- Carries the tubes in a bench-top mixer. Every point of it runs a 3.6 mm circle at up to 2,500 rpm; it does not turn.
- Positions in mm from the drive bearing's axis.
- Below: four supports, 19 across, M5, at (±136, ±64); a bearing holder, 48 across, with four M4 threads on a 40 circle at 45 degrees.
- The bearing, 28 across, lies flush with the holder's top, and the tray keeps it from rising. Its inner ring, 19.2 across, must stay free.
- Above: a loose foam pad, 305 x 178 x 25, which must stay in place. A rack is lifted on and off it.
- Load 4.5 kg. Each orbiting kilogram pulls with 123.4 N; in all, up to 364 N.
- Two guides, which can come down beside it, have their inner faces 319 apart.
- Wiped with detergent and 70% ethanol. 1,200 a year.

Each kilogram that orbits costs 123.4 N, so the tray is 2 mm aluminium and weighs about 0.37 kg. The same shape in steel would add some 0.7 kg, or 0.7 x 123.4 = 86 N of pull.

At 1,200 a year it is laser cut and bent, with no press tool. 5052-H32 takes the 2 mm inner bend radius. The four rims do not meet at the corners, so nothing has to be welded; their ends slope back by 12 mm. A powder coat stands up to wiping.

Outside it measures 311 x 184 mm, which leaves the pad 1 mm of play on each side. The rims are 18 mm high. They stiffen the sheet and hold the pad, yet end 9 mm below its top, so they do not hinder the rack.

The centre opening is 26 mm: it overlaps the bearing's outer ring by 1 mm all round and clears the inner ring. The holes for the supports and the holder lie well away from the bends.

The part in build123d (millimetres):

```python
"""Tray."""

from build123d import *

SIDES = (1, -1)
HOLDER_PCD = 40
TRAY_W = 311
TRAY_D = 184
TRAY_H = 18
TRAY_T = 2
TRAY_CUT = 12
TRAY_OPENING, SPARE_PCD = 26, 57
SUPPORTS = [(s * 136, t * 64) for s in SIDES for t in SIDES]


def folded(points, t, r):
    """The section of a sheet that is bent along these outside corners; the metal lies to their left."""
    with BuildSketch(mode=Mode.PRIVATE) as section:
        with BuildLine():
            FilletPolyline(*points, radius=r + t)
            offset(amount=t, side=Side.LEFT)
        make_face()
    return section.sketch


bend = 2 * TRAY_T
with BuildPart() as tray:
    for across, along, plane in ((TRAY_W / 2, TRAY_D / 2, Plane.XZ), (TRAY_D / 2, TRAY_W / 2, Plane.YZ)):
        with BuildSketch(plane):
            add(folded([(-across, TRAY_H), (-across, 0), (across, 0), (across, TRAY_H)], TRAY_T, TRAY_T))
        extrude(amount=along - bend, both=True)
    for half, plane in ((TRAY_W / 2 - bend, Plane.XZ), (TRAY_D / 2 - bend, Plane.YZ)):  # the rims' ends slope
        with BuildSketch(plane):
            Polygon((half, bend), (half, TRAY_H), (half - TRAY_CUT, TRAY_H), align=None)
            mirror(about=Plane.YZ)
        extrude(amount=TRAY_W, both=True, mode=Mode.SUBTRACT)
    Hole(TRAY_OPENING / 2)
    with PolarLocations(HOLDER_PCD / 2, 4, 45):
        Hole(2.25)
    with PolarLocations(SPARE_PCD / 2, 4):
        Hole(2)
    with Locations(*SUPPORTS):
        Hole(2.75)

result = tray.part
```
